This is the lower end of a suit's right leg tube. It carries two rope pulleys and the waist hinge.

Datum: the waist axis in the rope's plane; outward, forward and up are positive.

- Tube end: (-22.7, -47.9, 62.7), eight-sided, 71.3 x 55 mm, 1.5 mm wall, leaning 22.5° inward going up. It is folded from a front and a rear shell; on the face that looks forward and inward the front one laps over the rear one, so the wall is 3 mm there. M4 screws 6 mm from its end.
- Rope: two 3 mm legs. Its end fitting, 12 mm round with a cross pin that sweeps 19 mm, comes 31 mm past the tube's end.
- Guide pulley: 33.5 x 9 mm at (-7.4, -32.6, 14), on an 8 mm shoulder screw with M6 thread. It turns the rope 56°.
- Waist pulley: 44.5 mm, on a 25 x 7 mm bearing at (0, 3.1, -3.9).
- Hinge: a 12 mm pin. The link's fork is open from -18 to 5 mm, has its floor 16 mm from the axis, and turns 40°, from 30° below forward to 10° above. Behind the axis its outer cheek has a radius of 21 mm, its inner one 13 mm.

A slack rope must stay on. Rope load 2,500 N, so 2,350 N on the guide pulley. Outdoors. 300 a year.

Bores in three directions have to agree with each other, so one piece is milled from 6061-T6 in five set-ups and painted. 

- A 12 mm plug enters the tube, hollowed to 6.4 mm walls that take the M4 threads.
- The rope's fitting turns freely in a 36 mm well that narrows to 22 mm on the tube's axis, 44 mm deep in all.
- The guide pulley runs in a 10 mm slot, with its screw held on both sides.
- A 12 mm tongue reaches into the link's fork, beside the waist pulley. Two flats on it, 16 mm from the axis, meet the fork's floor at the ends of the 40°.
- The waist bearing sits on an off-centre boss that grows out of the tongue. The hinge pin's bore passes through both, so the pin is held over 20.8 mm.
- Two holes place 3 mm pins 1 mm off the pulleys' lips, too close for a 3 mm rope to slip out.

The model, in build123d:

```python
"""Bracket right: x outward, y forward, z up.

It is laid out from an origin on the suit, with the waist axis in the rope's plane at (230, 78, -395.5), and then moved so that the guide pulley's centre is the origin.
"""

import functools
from math import acos, asin, atan2, cos, degrees, hypot, radians, sin, tan
from build123d import *

sheet = 1.5
sheet_radius = 1.5
frame_depth = 60
leg_angle = 22.5
rivet_x = 57
lead_in = 0.4
press = 0.02  # holes for dowels and bearing rings are so much under size
seam_face = 30
side_face = 26
leg_bends = (37.5, 60, 45, 37.5)
axis_to_seam = 24.5
rivet_to_corner = 14.5
leg_end = 365
end_screw_in = 6
seam_screw_x = 7
plug_play = 0.1
plug_length = 12
hip_x = 230  # the rope's plane
waist_at = (78, -395.5)
link_droop = 30
link_thick = 22
waist_range = (0, 40)
collar = 3
bracket_faces = (206, 241)  # inner and outer
tongue_faces = (213, 225)
bracket_radius = 20
tongue = (18, 16, 20)  # from the waist axis to its underside, its two stop faces and its top
tongue_top = 60  # the way its top faces
tongue_rounds = (3, 30)  # at its corners, between its stop faces
bracket_rear = ((1.5, -346), (22, -373))
housing_radius = 21
housing_drop = 9
housing_taper = 20
bracket_slope = 30
bracket_fillet = 9
bracket_pocket = (8, 20)  # wall, depth
bracket_well = (36, 35, (6, 2))  # diameter, depth, place
rope_bore = (14, 52)
eye_bore = (22, 44)  # takes the rope's eye and the clevis pin at full stretch, however the fork is turned
guide_pitch_d = 32
guide_size = (33.5, 9)
keeper_pin = (3, 22)  # ISO 2338, across the groove where the rope leaves the guide pulley and where it meets the waist pulley
keeper_hole = 28  # right through, so that the pin can be punched out for a new rope
keeper_gap = 1  # from the pulley's lips, a third of the rope
keeper_angles = (-40, -125)  # round the guide pulley and round the waist pulley
keeper_lug = (4.5, 14, 8.5)  # under the tongue: radius, reach and radius of its fillets
guide_slot = (10, 21, 18)  # width, reach up the leg, depth past the pin
rope_window = (40, -10)  # reach up the leg, floor
guide_cheek = 15
guide_seat = (52, 2)  # diameter, and how far down the leg from the pin its centre lies
guide_screw = (8, 25, 6, 9)  # stripper bolt: shoulder, its length, thread, its length
waist_pin_d = 12
waist_bush = (14, 7, 20, 1)  # outside, length, flange, its thickness
waist_play = 0.2
eccentric = (5, -52)  # throw, direction
waist_bearing = (25, 37, 7)  # 6805
waist_shoulder = 28
waist_pitch_d = 43
waist_pulley_d = 44.5
bond_gap = 0.03  # for retaining compound
link_boss = 21
link_gap = 0.6
link_ear = (13, 25, 120)  # the inner cheek: its radius behind and before the waist pin, and the way its flanks face


def polar(r, angle):
    return Vector(r * cos(radians(angle)), r * sin(radians(angle)))


def rounded(*corners):
    """A face from corners (x, y) or (x, y, radius)."""
    points, marks = [Vector(c[0], c[1]) for c in corners], []
    for k, p in enumerate(points):
        a, b = (points[k - 1] - p).normalized(), (points[(k + 1) % len(points)] - p).normalized()
        r, half = (corners[k][2] if len(corners[k]) > 2 else 0), radians(a.get_angle(b)) / 2
        marks.append((p + a * (r / tan(half)), p + (a + b).normalized() * (r / sin(half) - r), p + b * (r / tan(half))) if r else (p,))
    return closed(marks)


def wrapped(*circles):
    """A face whose edge runs anticlockwise round circles (x, y, radius); a negative radius is a hollow."""
    normals, marks = [], []
    for a, b in zip(circles, circles[1:] + circles[:1]):
        normals.append(degrees(atan2(b[1] - a[1], b[0] - a[0]) - acos((a[2] - b[2]) / hypot(b[0] - a[0], b[1] - a[1]))))
    for k, (x, y, r) in enumerate(circles):
        turn = (normals[k] - normals[k - 1]) % 360 - 360 * (r < 0)
        marks.append(tuple(Vector(x, y) + polar(r, normals[k - 1] + turn * f) for f in ((0, 0.5, 1) if r else (0,))))
    return closed(marks)


def meet(a, b):
    """Where two lines cross; each is given by the way that it faces and its distance from the origin."""
    (s, p), (t, q) = a, b
    return polar(p, s) + polar((q - p * cos(radians(t - s))) / sin(radians(t - s)), s + 90)


def closed(marks):
    edges = []
    for here, there in zip(marks, marks[1:] + marks[:1]):
        edges += [Edge.make_three_point_arc(*here)] if len(here) == 3 else []
        edges += [Edge.make_line(here[-1], there[0])] if (here[-1] - there[0]).length > 1e-6 else []
    face = Face(Wire(edges))
    return face if face.normal_at().Z > 0 else -face


def both_sides(half):
    """Corners given for x > 0, and their mirror image."""
    return [*half, *((-c[0], *c[1:]) for c in reversed(half) if c[0])]


def turned(*profile):
    """A solid of revolution about z from corners (r, z)."""
    with BuildPart() as body:
        with BuildSketch(Plane.XZ):
            add(rounded(*profile))
        revolve(axis=Axis.Z)
    return body.part


def bore(d, depth, pointed=False):
    """A bore below z = 0, with a lead-in; it ends flat, or in the drill's point."""
    return turned((0, 0), (d / 2 + lead_in, 0), (d / 2, -lead_in), (d / 2, -depth), (0, -depth - 0.3 * d * pointed))


def facing(origin, z_dir, x_dir=None):
    return Location(Plane(origin, x_dir=x_dir, z_dir=z_dir) if x_dir is not None else Plane(origin, z_dir=z_dir))


def point(place, x=0, y=0, z=0):
    return (place * Pos(x, y, z)).position


def way(place, x, y, z):
    return (point(place, x, y, z) - place.position).normalized()


def flip(v):
    return Vector(-v.X, v.Y, v.Z)


def left(place):
    """A place mirrored across x = 0, with its x and z axes mirrored too."""
    return facing(flip(place.position), flip(way(place, 0, 0, 1)), flip(way(place, 1, 0, 0)))


DOWN = Rot(180, 0, 0)
front_y = sheet + frame_depth
headings = [sum(leg_bends[:k]) for k in range(5)]
seam_turn = leg_bends[0]
corner_face = (frame_depth - seam_face * sin(radians(seam_turn)) - side_face * sin(radians(2 * seam_turn))) / sin(radians(leg_bends[2]))
leg_corners = [Vector(0, -axis_to_seam)]
for size, heading in zip((seam_face / 2, side_face, corner_face, side_face), headings):
    leg_corners.append(leg_corners[-1] + polar(size, heading))
leg_corners.append(Vector(0, leg_corners[-1].Y))
rear_corner = Vector(-seam_face / 2, -axis_to_seam).rotate(Axis.Z, seam_turn)
axis_across, axis_y = rivet_to_corner - rear_corner.X, sheet - rear_corner.Y
RIVET_LINE = Pos(rivet_x, 0, 0) * Rot(0, -leg_angle, 0)
LEG = RIVET_LINE * Pos(axis_across, axis_y, 0) * Rot(0, 0, seam_turn)
end_screw = leg_end - end_screw_in


def leg_outline(inset=0):
    """The corners of half the leg's section, inset from its outside."""
    inward = [polar(1, h + 90) for h in headings]
    moves = [inward[0], *((a + b) / (1 + a.dot(b)) for a, b in zip(inward, inward[1:])), inward[-1]]
    return [c + m * inset for c, m in zip(leg_corners, moves)]


def on_lap(down):
    """A place on the outside of the far seam."""
    return facing((0, leg_corners[-1].Y + sheet, -down), (0, 1, 0))


def leg_section(inset=0):
    radius = sheet_radius + sheet - min(inset, sheet)
    return rounded(*both_sides([(c.X, c.Y, radius) for c in leg_outline(inset)[1:5]]))


def facet(k):
    """The outside of a shell's face k, counted from the seam: x runs round the leg, y up it."""
    return Plane(leg_corners[k], x_dir=polar(1, headings[k]), z_dir=polar(1, headings[k] - 90))


def on_facet(k, along, down, hand=1):
    """A place on a face of the right leg, in the leg's coordinates; hand 1 is the front shell, -1 the rear one."""
    place = Location(facet(k)) * Pos(along, -down, 0)
    return place if hand > 0 else left(place)


end_screws = {1: ((0, seam_screw_x), (2, corner_face / 2), (3, side_face / 2)), -1: ((0, seam_screw_x),)}
end_screw_places = [on_facet(k, along, end_screw, hand) for hand in end_screws for k, along in end_screws[hand]]
rope_down = way(LEG, 0, 0, -1)
rope_corner = LEG.position + rope_down * ((hip_x - LEG.position.X) / rope_down.X)
eccentric_at = Vector(*waist_at) + polar(*eccentric)
to_waist = eccentric_at - Vector(rope_corner.Y, rope_corner.Z)
rope_slope = degrees(atan2(to_waist.Y, to_waist.X) - asin(waist_pitch_d / 2 / to_waist.length))
rope_out = Vector(0, cos(radians(rope_slope)), sin(radians(rope_slope)))
rope_turn = rope_down.get_angle(rope_out)
guide_at = rope_corner + (rope_out - rope_down).normalized() * (guide_pitch_d / 2 / cos(radians(rope_turn / 2)))
GUIDE = facing(guide_at, rope_down.cross(rope_out), rope_down)  # z: its pin, outward; x: down the leg
WAIST = facing((hip_x, *waist_at), (1, 0, 0), (0, 1, 0))
ECCENTRIC = WAIST * Pos(polar(*eccentric))
half_link = link_thick / 2
BRACKET = Pos(*guide_at).inverse()  # the bracket's origin is the guide pulley's centre
collar_end = leg_end + collar
bracket_low = min(point(LEG, s * c.X, c.Y, -collar_end).X for c in leg_corners for s in (1, -1))
bracket_heel = next(p for p in (point(LEG, -c.X, c.Y, -collar_end) for c in leg_corners) if abs(p.X - bracket_low) < 1e-6)
slope_foot = bracket_heel.Z - (bracket_faces[0] - bracket_heel.X) * tan(radians(bracket_slope))
tongue_z = [x - hip_x for x in tongue_faces]
cheek_z = half_link - waist_bush[1] + waist_bush[3]  # the inside of the link's outer cheek
eccentric_top = cheek_z - waist_bush[3] - waist_play
waist_groove = (11, 4.5, sum(tongue_z) / 2)  # for the set screw: root, width, place
guide_keeper, waist_keeper = (polar(d / 2 + keeper_gap + keeper_pin[0] / 2, angle) for d, angle in zip((guide_size[0], waist_pulley_d), keeper_angles))
KEEPERS = [GUIDE * Pos(0, 0, -guide_cheek) * Pos(guide_keeper) * DOWN, ECCENTRIC * Pos(0, 0, bracket_faces[0] - hip_x) * Pos(waist_keeper) * DOWN]
SET_SCREW = WAIST * facing(polar(tongue[2], tongue_top) + Vector(0, 0, waist_groove[2]), polar(1, tongue_top))


def bracket_profile():
    """Seen from the side: x forward and y up. Two flats on the tongue meet the floor of the link's slot at the ends of the waist's range."""
    top, (under, stop, over), (corner, nose) = waist_at[1] + 90, tongue, tongue_rounds
    (y0, z0), (y1, z1) = bracket_rear
    edges = [(-90, under), *((a - link_droop, stop) for a in waist_range), (tongue_top, over), (0, front_y - waist_at[0])]
    lug, (radius, reach, blend) = eccentric_at + waist_keeper, keeper_lug
    lug_blends = [(lug.X + s * reach, waist_at[1] - under - blend, -blend) for s in (-1, 1)]
    rounds = [(Vector(*waist_at) + meet((s, p - r), (t, q - r)), r) for (s, p), (t, q), r in zip(edges, edges[1:], (corner, nose, corner, -bracket_fillet))]
    return wrapped((y0 - 5, top, 0), (y0 - 5, z0 + 5 * (z0 - z1) / (y1 - y0), 0), (y1 - 12, z1 - 6, -12), (guide_at.Y, waist_at[1] - under + bracket_radius, bracket_radius),
                   lug_blends[0], (lug.X, lug.Y, radius), lug_blends[1], *((c.X, c.Y, r) for c, r in rounds), (front_y, top, 0))


def housing_profile():
    """Seen along the guide pin: the back of the bracket tapers from the leg to a round under the pulley, and steps out again for the keeper's lug."""
    foot, blend = housing_drop + housing_radius, keeper_lug[2]
    high = polar(housing_radius, housing_taper - 90) + polar(90, housing_taper + 180) + Vector(housing_drop, 0)
    return wrapped((housing_drop, 0, housing_radius), (foot + blend, blend, -blend), (2 * foot, 2 * blend, 0), (2 * foot, 80, 0), (high.X, 80, 0), (high.X, high.Y, 0))


def link_room():
    r = link_boss + link_gap
    return wrapped((*waist_at, r), (waist_at[0] - r, waist_at[1] - 40, 0), (waist_at[0] + 40, waist_at[1] - 40, 0), (waist_at[0] + 40, waist_at[1] + r, 0))


def ear_room():
    """What the link's inner cheek sweeps."""
    r, over, under = link_ear[0] + link_gap, link_ear[2] - link_droop + waist_range[1], -link_ear[2] - link_droop + waist_range[0]
    corners = (polar(r, under) + polar(45, under + 90), polar(60, -link_droop), polar(r, over) + polar(45, over - 90))
    return wrapped((*waist_at, r), *((waist_at[0] + c.X, waist_at[1] + c.Y, 0) for c in corners))


def pocket_section():
    return rounded(*both_sides([(c.X, c.Y, 8) for c in leg_outline(bracket_pocket[0])[1:5]]))


@functools.cache
def make_bracket_right():
    (inner, outer), (recess, boss) = bracket_faces, tongue_faces
    leg_end_plane = Plane(LEG * Pos(0, 0, -leg_end))
    with BuildPart() as bracket:
        extrude(leg_end_plane * leg_section(), -90)
        with BuildSketch(Plane.YZ.offset(inner)):
            add(rounded((bracket_heel.Y, waist_at[1] + 45), (bracket_heel.Y, waist_at[1] - 30), (waist_at[0] + 30, waist_at[1] - 30), (waist_at[0] + 30, waist_at[1] + 45)))
        extrude(amount=boss - inner)
        extrude(Plane.YZ.offset(outer) * bracket_profile(), -90, mode=Mode.INTERSECT)
        extrude(GUIDE * housing_profile(), 60, both=True, mode=Mode.INTERSECT)
        with BuildSketch(Plane.XZ):  # the inner side
            add(rounded((inner - 50, slope_foot + 50 * tan(radians(bracket_slope))), (inner - 50, slope_foot - 60), (inner, slope_foot - 60), (inner, slope_foot)))
        extrude(amount=-120, mode=Mode.SUBTRACT)
        extrude(Plane.YZ.offset(boss) * link_room(), outer - boss, mode=Mode.SUBTRACT)
        extrude(Plane.YZ.offset(inner) * ear_room(), recess - inner, mode=Mode.SUBTRACT)
        for d, top in ((waist_shoulder, -waist_bearing[2] / 2), (waist_bearing[0] - bond_gap, eccentric_top)):  # the eccentric
            with BuildSketch(Plane(ECCENTRIC).offset(tongue_z[1])):
                Circle(d / 2)
            extrude(amount=top - tongue_z[1])
        chamfer(bracket.faces().filter_by(Plane.YZ).filter_by_position(Axis.X, hip_x, outer - 1).sort_by(Axis.X)[-1].edges(), 0.3)
        extrude(leg_end_plane * leg_section(sheet + plug_play), plug_length)
        chamfer(bracket.faces().sort_by(Axis(LEG.position, -rope_down))[-1].edges(), 0.5)
        extrude(leg_end_plane.offset(plug_length) * pocket_section(), -bracket_pocket[1], mode=Mode.SUBTRACT)
        with Locations(LEG * Pos(0, 0, plug_length - leg_end)):
            Hole(rope_bore[0] / 2, rope_bore[1])
            Hole(eye_bore[0] / 2, eye_bore[1])
            with Locations(bracket_well[2]):
                Hole(bracket_well[0] / 2, bracket_well[1])
        for up, floor in (guide_slot[1:], rope_window):
            with BuildSketch(Plane(GUIDE * Pos(0, floor, 0) * Rot(90, 0, 0))):
                with Locations(((40 - up) / 2, 0)):
                    SlotOverall(40 + up, guide_slot[0])
            extrude(amount=70, mode=Mode.SUBTRACT)
        with BuildSketch(Plane(GUIDE * Pos(guide_seat[1], 0, -guide_cheek))):  # the seat of the guide pin's head
            Circle(guide_seat[0] / 2)
        extrude(amount=-15, mode=Mode.SUBTRACT)
        with Locations(GUIDE):
            Hole(guide_screw[2] / 2, guide_screw[1])
        with Locations(GUIDE * Pos(0, 0, -guide_cheek)):
            Hole(guide_screw[0] / 2, guide_screw[1])
        with Locations(WAIST * Pos(0, 0, eccentric_top)):
            add(bore(waist_pin_d, link_thick), mode=Mode.SUBTRACT)
        with Locations(*KEEPERS):
            Hole((keeper_pin[0] - press) / 2, keeper_hole)
        with Locations(SET_SCREW):
            Hole(4 / 2, tongue[2])
        with Locations(*(LEG * place for place in end_screw_places)):
            Hole(4 / 2, bracket_pocket[0] + 2)
        with Locations(LEG * on_lap(end_screw)):
            Hole(4 / 2, bracket_pocket[0] + sheet + 2)
    with BuildPart() as centred:
        add(BRACKET * bracket.part)
    return centred.part


result = make_bracket_right()
```
